Two joints of a robot arm turn on hollow steel gear wheels, and the cable harness passes through both. Line that bore so that the wires never rub on steel.

The bore is 44 mm wide and 136 mm long, with a 1 mm chamfer at each mouth. Take the wheel's free end face as zero: it is 78 mm across and has eight unused M8 threads, 20 mm deep, on a 62 mm circle. The far end is bolted to another part, so the liner must stop short of it and go in from the free end. There are 10 mm of room above the face.

The harness needs at least 35 mm clear all the way. It twists slowly inside as the joint turns, three shifts a day for years, at up to 80 °C near the gears. The liner must not work loose. 2,000 a year.

Wires that twist against a wall for years want acetal, and 2,000 a year pays for a mould.

The liner is one long sleeve with a flange. Inside it narrows from 39 mm at the flange to 36 mm at the far end, outside from 43.7 to 40.7 mm, so the wall stays near 2.35 mm and the 135 mm core can be drawn. It ends 1 mm short of the bore's end. Both mouths are chamfered where wires enter.

Acetal creeps under a screw head, and a warm joint would soon be loose. So the screws do not clamp it. The flange is 2.8 mm thick and has two 12.5 mm holes over opposite M8 threads. In each goes a 3 mm steel sleeve that takes the screw's force, and the head merely keeps the flange in, with 0.2 mm of play. A screw that grips only 3 mm of steel loses its pull as the faces settle, so both go in with thread lock. Sleeve and button head together stay under 8 mm high.

The part in FreeCAD (millimetres):

```python
"""Cable guide."""

import math
import FreeCAD as App
import Part
from FreeCAD import Vector


def polar(radius, angle):
    return radius * math.cos(math.radians(angle)), radius * math.sin(math.radians(angle))


def bolt_circle(diameter, count, start=0):
    return [polar(diameter / 2, start + k * 360 / count) for k in range(count)]


LEAD_IN = 0.5
OUTPUT_ENDS = (-42, 94)
OUTPUT_BORE = 44
OUTPUT_PILOT = 78
OUTPUT_SCREWS = bolt_circle(62, 8, 22.5)
GUIDE_BORE, GUIDE_LIP, GUIDE_SLEEVE_OUTSIDE, GUIDE_SCREWS = 39, 2.8, 12, OUTPUT_SCREWS[::4]  # the screws bear on the steel sleeves


def chamfered(profile):
    """The corners (diameter, z) of a closed half section; a third number chamfers that corner."""
    points = []
    for k, (d, z, *size) in enumerate(profile):
        for other in (profile[k - 1], profile[(k + 1) % len(profile)]) if size else ():
            part = size[0] / math.hypot((other[0] - d) / 2, other[1] - z)
            points.append((d + (other[0] - d) * part, z + (other[1] - z) * part))
        if not size:
            points.append((d, z))
    return points


def half_section(profile):
    points = [Vector(d / 2, 0, z) for d, z in chamfered(profile)]
    return Part.Face(Part.makePolygon(points + points[:1]))


def turned(profile):
    return half_section(profile).revolve(Vector(0, 0, 0), Vector(0, 0, 1), 360)


GUIDE_END, GUIDE_TAPER = OUTPUT_ENDS[0] - OUTPUT_ENDS[1] + 1, 3
CABLE_GUIDE_PROFILE = [(GUIDE_BORE - GUIDE_TAPER, GUIDE_END, 1), (OUTPUT_BORE - 0.3 - GUIDE_TAPER, GUIDE_END, LEAD_IN), (OUTPUT_BORE - 0.3, 0, LEAD_IN),
                       (OUTPUT_PILOT + 1, 0), (OUTPUT_PILOT + 1, GUIDE_LIP, 1), (GUIDE_BORE, GUIDE_LIP, 2)]
CABLE_GUIDE_HOLES = [Part.makeCylinder((GUIDE_SLEEVE_OUTSIDE + 0.5) / 2, GUIDE_LIP + 2, Vector(x, y, -1)) for x, y in GUIDE_SCREWS]

result = turned(CABLE_GUIDE_PROFILE).cut(CABLE_GUIDE_HOLES)
Part.show(result)
```
